- Joins the moving jaw of a carton gripper to its two guide rods, and keeps the jaw square to them.
- Datum: the inner face of the jaw's yoke, a 15 mm plate of 6061 aluminium, midway between the rods.
- Rods: 25 mm h6, hardened, at 60 mm to either side. Their ends, chamfered 0.5 mm, butt on the yoke and are drawn to it by screws from outside.
- A 16 mm piston rod runs to the yoke midway between them and must not be touched.
- Load: 1,700 N at 6 bar, acting 173 mm below the rods.
- Room: 34 mm inward from the yoke, 45 up and 55 down from the rods' axes.
- Every pick loads it, four times a minute.

The load makes 1,700 × 0.173 = 294 N m, which screws in the rods' ends should not have to take by prying. A block on the yoke takes it instead, by holding each rod along its side.

The block is 160 × 56 × 30 mm. Over 30 mm of length the bore's peak pressure is 6 × 147,000 / (25 × 30²) = 39 MPa, modest for 6061 even beside a weld. The 56 mm height spreads the moment over the seams: 294 / 0.056 / 160 = 33 N per mm.

It is sawn from flat bar and welded to the yoke. Only then are the two 25 mm bores milled out and bored to size in one clamping, since welding would pull finished bores out of line. The yoke closes their outer ends, and a drill's point or a reamer's lead would spoil the seat there; the boring tool goes flat down to the yoke's face and leaves a corner radius of 0.4 mm at most, which clears the rod's chamfer. Each has a lead-in at its inner mouth, where the rod enters. The 18 mm hole in the middle clears the piston rod by 1 mm all round.

The model, in FreeCAD:

```python
"""Jaw socket."""

import FreeCAD as App
import Part
from FreeCAD import Vector

LEAD_IN = 0.5
JAW_SOCKET = (160, 56, 30)  # takes the rods' ends and the jaw's moment
ROD_D = 25
ROD_GAUGE = 120
CYLINDER_ROD = 16


def round_bar(d, z0, z1, x=0):
    return Part.makeCylinder(d / 2, z1 - z0, Vector(x, 0, z0))


def seat(d, z0, z1, x=0):
    """A through bore with a lead-in at its upper mouth."""
    lead_in = Part.makeCone(d / 2, d / 2 + LEAD_IN, LEAD_IN, Vector(x, 0, z1 - LEAD_IN))
    return [round_bar(d, z0, z1, x), lead_in]


length, width, height = JAW_SOCKET
socket = Part.makeBox(length, width, height, Vector(-length / 2, -width / 2, 0))
for x in (-ROD_GAUGE / 2, ROD_GAUGE / 2):
    for tool in seat(ROD_D, 0, height, x):  # H7 on h6 shafting
        socket = socket.cut(tool)
socket = socket.cut(round_bar(CYLINDER_ROD + 2, 0, height))

result = socket.removeSplitter()
Part.show(result)
```
